On a tracked robot, each sprocket's bearing housing has to be fixed and sealed to a hull wall only 4 mm thick; this part makes that connection on the wall's outer face. Measured from the drive axis and that face, the wall has a 110 mm hole and ends at 100 mm radius, and the housing has a 107.9 mm cylinder with a 3 mm O-ring centred 5 mm out, a flange face 10 mm out, and six M8 screws on a 130 mm circle that reach 8 mm past the flange face. The joint carries 140 N·m of drive torque and a net track pull of 1.5 kN, 57 mm out, in mud and spray, and 200 are needed a year.

The wall is too thin for the job: M8 would find three threads in it, and the O-ring's groove is about as wide as the wall is thick. So a 10 mm ring goes on the outside, where it gives the screws 8 mm of thread and the O-ring a full seat at mid-thickness.

It is laser-cut from S235, which welds easily. The outside is 160 mm, leaving 11 mm beyond the screw holes and 20 mm of wall around it for the weld. The torque puts only 140 / 0.065 / 6 = 360 N of shear on each screw.

The six holes are tapped before welding. The 108 mm bore is finished afterwards, because welding pulls it out of round. A 1 mm chamfer at its outer mouth leads the O-ring in.

The O-ring alone doesn't keep the hull dry. The screw holes run through the ring, so water could creep down their threads and then between ring and wall into the hull, behind the O-ring. The weld must therefore run unbroken round the outside, and the screws go in with medium threadlocker, which fills and seals their threads.

CAD program (build123d, mm):

```python
"""Drive pad."""

from build123d import *

HOUSING_D = 108
HOUSING_BOLT_R = 65
DRIVE_PAD_D = 160
DRIVE_PAD_T = 10


def turned(*corners):
    """Half section of a turned piece, from corners (diameter, z) or (diameter, z, chamfer)."""
    points = [Vector(c[0] / 2, c[1]) for c in corners]
    outline = []
    for k, (corner, p) in enumerate(zip(corners, points)):
        beside = (points[k - 1], points[(k + 1) % len(points)])
        outline += [p + (q - p).normalized() * corner[2] for q in beside] if len(corner) > 2 else [p]
    with BuildSketch(Plane.XZ) as section:
        Polygon(*outline, align=None)
    return section.sketch


with BuildPart() as pad:
    revolve(turned((HOUSING_D, 0), (DRIVE_PAD_D, 0), (DRIVE_PAD_D, DRIVE_PAD_T), (HOUSING_D, DRIVE_PAD_T, 1)), Axis.Z)
    with PolarLocations(HOUSING_BOLT_R, 6):
        Hole(8 / 2)

result = pad.part
```
